- The plug that closes one end of a vacuum's sweeping roller and takes its drive.
- Datum: the tube's end face, z 0, positive into the tube.
- ABS tube: bore 14 mm, outside 18, with a rubber sleeve of 21 mm over it.
- Drive peg: 4.8 mm square at z −2.4, tapering to 4.1 at z 4. The roller is tilted off it for cleaning.
- The housing's end wall stands at z −3.
- Torque 0.06 N m at 1,250 rpm, and 0.24 N m when a rug's fringe jams the roller.
- Hair and grit; 200,000 needed a year.

Because the tube is ABS, I mould the plug in ABS too, so that one adhesive suits both. The shank is 13.97 mm across and 9 mm long. In a jam the glue carries 0.24 N m over about 395 mm² at a 7 mm radius, which is under 0.1 MPa.

The socket is 5.2 mm square and 7.5 mm deep. That leaves 0.4 mm over the peg's root and 1.5 mm beyond its tip, so the roller can tilt off.

A flange of 24 mm and 2 mm thickness covers the ends of tube and sleeve and stays 1 mm off the housing's wall.

A solid shank would sink as it cools. Four pockets from the inner end leave walls of about 1.4 mm on both sides. They open opposite to the socket, so a straight-pull mould, parted at the flange, makes the piece.

The model, in build123d:

```python
"""Roller drive end."""

from build123d import *

DRAFT, SLIM = 1, 0.6  # mould draft: usual, and on tall walls
WALL = 2
TUBE_D = 18


def rect(x0, x1, y0, y1, r=0):
    with BuildSketch() as s:
        with Locations(((x0 + x1) / 2, (y0 + y1) / 2)):
            RectangleRounded(abs(x1 - x0), abs(y1 - y0), r) if r else Rectangle(abs(x1 - x0), abs(y1 - y0))
    return s.sketch


def discs(d, points=((0, 0),)):
    with BuildSketch() as s:
        with Locations(*points):
            Circle(d / 2)
    return s.sketch


def flats(across, sides, angle=0):
    with BuildSketch() as s:
        RegularPolygon(across / 2, sides, major_radius=False, rotation=angle)
    return s.sketch


def around(sketch, count, start=0):
    return Sketch([face.rotate(Axis.Z, start + 360 * k / count) for k in range(count) for face in sketch.faces()])


def prism(sketch, z0, z1, draft=DRAFT, on=Plane.XY):
    """The sketch drawn from z0 to z1, narrowing by the draft."""
    start, way, out = on.offset(z0), on.z_dir * (z1 - z0), []
    for face in sketch.faces():
        solid = Solid.extrude(start * face, way)
        sides = [f for f in solid.faces() if abs(f.normal_at().dot(on.z_dir)) < 0.5]
        out.append(solid.draft(sides, Plane(start.origin, z_dir=way), draft) if draft else solid)
    return Part(out)


def spun(profile, at=(0, 0), start=0, arc=360):
    """The profile (r, z) revolved about an upright axis."""
    return Solid.revolve(Face(Wire.make_polygon([(r, 0, z) for r, z in profile])), arc, Axis.Z).rotate(Axis.Z, start).translate((*at, 0))


def draw(sketch, z0, z1, draft=DRAFT, on=Plane.XY):
    add(prism(sketch, z0, z1, draft, on))


def sink(sketch, z0, z1, draft=DRAFT, on=Plane.XY):
    add(prism(sketch, z0, z1, draft, on), mode=Mode.SUBTRACT)


def roller_end():
    add(spun([(0, 0), (12, 0), (12.05, -2), (0, -2)]))
    draw(discs(TUBE_D - 2 * WALL - 0.03), 0, 9, SLIM)


with BuildPart() as p:
    roller_end()
    sink(flats(5.2, 4, 45), -2, 5.5, SLIM)
    sink(discs(5.6), 9, 7)
    sink(around(rect(4, 5.6, -1.6, 1.6, 0.5), 4), 9, 0, SLIM)

result = p.part
```
